- One wheel for two places on a toy's vertical shaft. The lower one is driven at right angles by a 20-tooth, module 1 pinion, 2 to 1. The upper one is a crank disc.
- Datum: underside of the teeth, z = 0, on the shaft's axis.
- Pinion: axis at z = 14.8. Its tips lie on a 45 degree cone, from radius 11 at 19.9 mm from the shaft to radius 9.5 at 18.4 mm.
- Shaft: cross, 7.6 mm over the tips, 1.8 mm ribs. Below, a 4.4 mm shoulder on it comes down to z = 2.9, and the wheel turns on an ABS beam at z = -0.2. Above, a 7.4 mm disc supports it at z = -0.2.
- Crank pin: 3.9 mm stem, 10.5 mm off the axis, snaps in over a 6 mm length and is pushed with 17 N. A loose beam, 30 mm long, rests on top. Other builds want the pin at 8 and 12 mm.
- Must mesh on parallel shafts of a 10 mm grid too.
- 0.1 N m. Nothing above z = 9.5.
- 100,000 a year.

Two to one on 20 teeth means 40, and the wheel is 42 mm across the tips. The teeth start as a straight spur band for parallel shafts and end in a 45° bevel for the pinion. Acetal suits them, and it runs dry on the ABS beam.

The wheel is 7.7 mm thick with its hub but its web only 1.3 mm, recessed from both sides to save plastic and cooling time. Rim and socket bosses rise to the top, so the loose beam lies flat. The four sockets have 4 mm bores in 6.1 mm bosses, at radii of 10.5, 8, 10.5 and 12 mm, and are open below for the pin's catch.

The hub stands 0.2 mm proud as the thrust face. A 4.6 mm counterbore, 1 mm deep, takes the shaft's shoulder. The bore is 0.05 mm tight on the rib tips, so the wheel stays put but still slides off by hand. The gate is sunk in a well in the hub, clear of the running face.

The part in build123d (millimetres):

```python
"""Gear."""

import math
from build123d import *

GRID = 10  # hole pitch and beam section
BORE = 7.8  # the kit's round hole
WALL = 1
DRAFT = 0.5
POCKET_DRAFT = 1
POCKET_SLOPE = math.tan(math.radians(POCKET_DRAFT))
LEAD = 0.3  # lead-in chamfer
EDGE = 0.2  # edge radius
HUB_GRIP = 0.05  # over an axle's ribs; a wheel slides at about 40 N
SLIP = 0.05  # clearance over the thickness of an axle's ribs, whose flanks drive
PLAY = 0.2  # running clearance
GATE_WELL_DEPTH = 0.5
AXLE_D, CROSS_RIB = BORE - PLAY, 1.8
SHOULDER_D, SHOULDER_T = 4.4, 1  # the shaft's shoulder, sunk in the lower gear's web
GEAR_TEETH = 40
GEAR_T = 7.5
GEAR_KNEE = ((18.6, 3.7), (21, 4.6), (2.05, 1.55, 0.65))
GEAR_CROWN = ((17.7, 4.7), (20, 5.6), (1.8, 1.7, 0.85))
GEAR_FACE = ((15.1, GEAR_T), (18.1, GEAR_T), (1.25, 1.2, 0.4))
GEAR_RECESS_R = 12.9
RECESS_BLEND = 0.6  # between the gear's web and rim
WEB_TOP, WEB_T = 3.9, 1.3
GEAR_GROOVE = [(17, 0), (16.9, 3.4), (15.3, 5.2), (14.3, 5.2)]  # outline of the recess under the rim
HUB_R, WINDOW_R, WINDOW_CORNER = 6.2, 5.2, 0.8
HUB_PROUD = 0.2  # thrust face that keeps the teeth off the beam
HUB_WELL = 5.6  # square gate well in the middle of the back; it turns over the beam's hole
PIN_R = 10.5
SOCKET_RADII = (PIN_R, 8, PIN_R, 12)  # a quarter turn apart
SOCKET_D, SOCKET_BOSS_D, SOCKET_FOOT = 4, 6.1, 1.5
UP = (Align.CENTER, Align.CENTER, Align.MIN)


def polar(radius, angle):
    return radius * math.cos(math.radians(angle)), radius * math.sin(math.radians(angle))


def turned(points):
    """A solid of revolution about z, from its (radius, height) outline."""
    with BuildPart() as solid:
        with BuildSketch(Plane.XZ):
            Polygon(*points, align=None)
        revolve(axis=Axis.Z)
    return solid.part


def cross(rib, diameter):
    """The kit's axle section."""
    with BuildSketch() as section:
        Rectangle(GRID, rib)
        Rectangle(rib, GRID)
        Circle(diameter / 2, mode=Mode.INTERSECT)
    return section.sketch


def tooth_section(root, tip, thickness):
    """A tooth's section in the plane through its root and tip, carried a little into the rim."""
    along = Vector(tip[0] - root[0], 0, tip[1] - root[1])
    depth, (foot, middle, land) = along.length, [t / 2 for t in thickness]
    with BuildSketch(Plane((root[0], 0, root[1]), along, along.cross(Vector(0, 1, 0)))) as section:
        with BuildLine():
            Polyline((0, foot), (-LEAD, foot), (-LEAD, -foot), (0, -foot))
            ThreePointArc((0, -foot), (depth / 2, -middle), (depth, -land))
            Line((depth, -land), (depth, land))
            ThreePointArc((depth, land), (depth / 2, middle), (0, foot))
        make_face()
    return section.sketch


def toothed_blank(teeth, knee, *bevel):
    """A straight spur band and a bevel above it, with a gap on the x axis."""
    root, tip, thickness = knee
    back, face_root = ((root[0], 0), (tip[0], 0), thickness), bevel[-1][0]
    with BuildPart() as tooth:
        loft([tooth_section(*station) for station in (back, knee, *bevel)], ruled=True)
    with BuildPart() as blank:
        add(turned([(0, 0), back[0], root, face_root, (0, face_root[1])]))
        with PolarLocations(0, teeth, 180 / teeth):
            add(tooth.part)
    return blank.part


def hub_windows(z):
    """The four pockets that leave the cross bore a wall of even thickness."""
    with BuildSketch(Plane.XY.offset(z)) as windows:
        Circle(WINDOW_R)
        Rectangle(2 * GRID, CROSS_RIB + 2 * WALL, mode=Mode.SUBTRACT)
        Rectangle(CROSS_RIB + 2 * WALL, 2 * GRID, mode=Mode.SUBTRACT)
        fillet(windows.vertices().sort_by_distance((0, 0, 0))[4:], EDGE)
        fillet(windows.vertices().sort_by_distance((0, 0, 0))[:4], WINDOW_CORNER)
    return windows.sketch


def cross_bore():
    """Cuts the gate well and the cross bore, with a lead-in at each end, into the wheel being built. It grips the ribs' tips and drives their flanks."""
    mouth, bore = cross(CROSS_RIB + 2 * LEAD, AXLE_D + 2 * EDGE), cross(CROSS_RIB + SLIP, AXLE_D - HUB_GRIP)
    stations = [(mouth, -HUB_PROUD), (bore, LEAD - HUB_PROUD), (bore, WEB_TOP - LEAD), (mouth, WEB_TOP)]
    loft([section.moved(Pos(0, 0, z)) for section, z in stations], ruled=True, mode=Mode.SUBTRACT)
    with Locations((0, 0, -HUB_PROUD)):
        Box(HUB_WELL, HUB_WELL, GATE_WELL_DEPTH, align=UP, mode=Mode.SUBTRACT)


def gear_back():
    """The room under the gear's web and up into its rim, less four ribs."""
    under, rim = WEB_TOP - WEB_T, GEAR_RECESS_R + WEB_T
    with BuildPart() as room:
        add(turned([(HUB_R, 0), *GEAR_GROOVE, (rim, under), (HUB_R + WALL / 10, under)]))
        with BuildSketch(Plane.XY.offset(GEAR_T)):
            for angle in (45, -45):
                Rectangle(4 * GRID, WALL + 0.1, rotation=angle)
        extrude(amount=-GEAR_T, taper=DRAFT, mode=Mode.SUBTRACT)
    return room.part


over = GEAR_T - WEB_TOP
sockets = [polar(r, 90 * k) for k, r in enumerate(SOCKET_RADII)]
with BuildPart() as gear:
    add(toothed_blank(GEAR_TEETH, GEAR_KNEE, GEAR_CROWN, GEAR_FACE))
    with BuildSketch(Plane.XZ) as recess:
        Polygon((0, WEB_TOP), (GEAR_RECESS_R - over * POCKET_SLOPE, WEB_TOP), (GEAR_RECESS_R, GEAR_T), (0, GEAR_T), align=None)
        fillet(recess.vertices().sort_by(Axis.X)[-2], RECESS_BLEND)
    revolve(axis=Axis.Z, mode=Mode.SUBTRACT)
    with Locations(*[(*at, WEB_TOP) for at in sockets]):
        Cone(SOCKET_BOSS_D / 2 + over * POCKET_SLOPE, SOCKET_BOSS_D / 2, over, align=UP)
    add(gear_back(), mode=Mode.SUBTRACT)
    with Locations(*[(*at, SOCKET_FOOT) for at in sockets]):
        Cone(SOCKET_BOSS_D / 2, SOCKET_BOSS_D / 2 + over * POCKET_SLOPE, GEAR_GROOVE[-1][1] - SOCKET_FOOT, align=UP)
    with Locations(*[(*at, GEAR_T) for at in sockets]):
        CounterSinkHole(SOCKET_D / 2, SOCKET_D / 2 + 0.1, counter_sink_angle=60)
    with Locations((0, 0, -HUB_PROUD)):
        Cylinder(HUB_R, HUB_PROUD, align=UP)
    extrude(hub_windows(WEB_TOP), amount=-WEB_TOP - HUB_PROUD, taper=DRAFT, mode=Mode.SUBTRACT)
    with Locations((0, 0, WEB_TOP - SHOULDER_T)):  # takes the vertical axle's shoulder
        Cylinder((SHOULDER_D + PLAY) / 2, SHOULDER_T, align=UP, mode=Mode.SUBTRACT)
    cross_bore()

result = gear.part
```
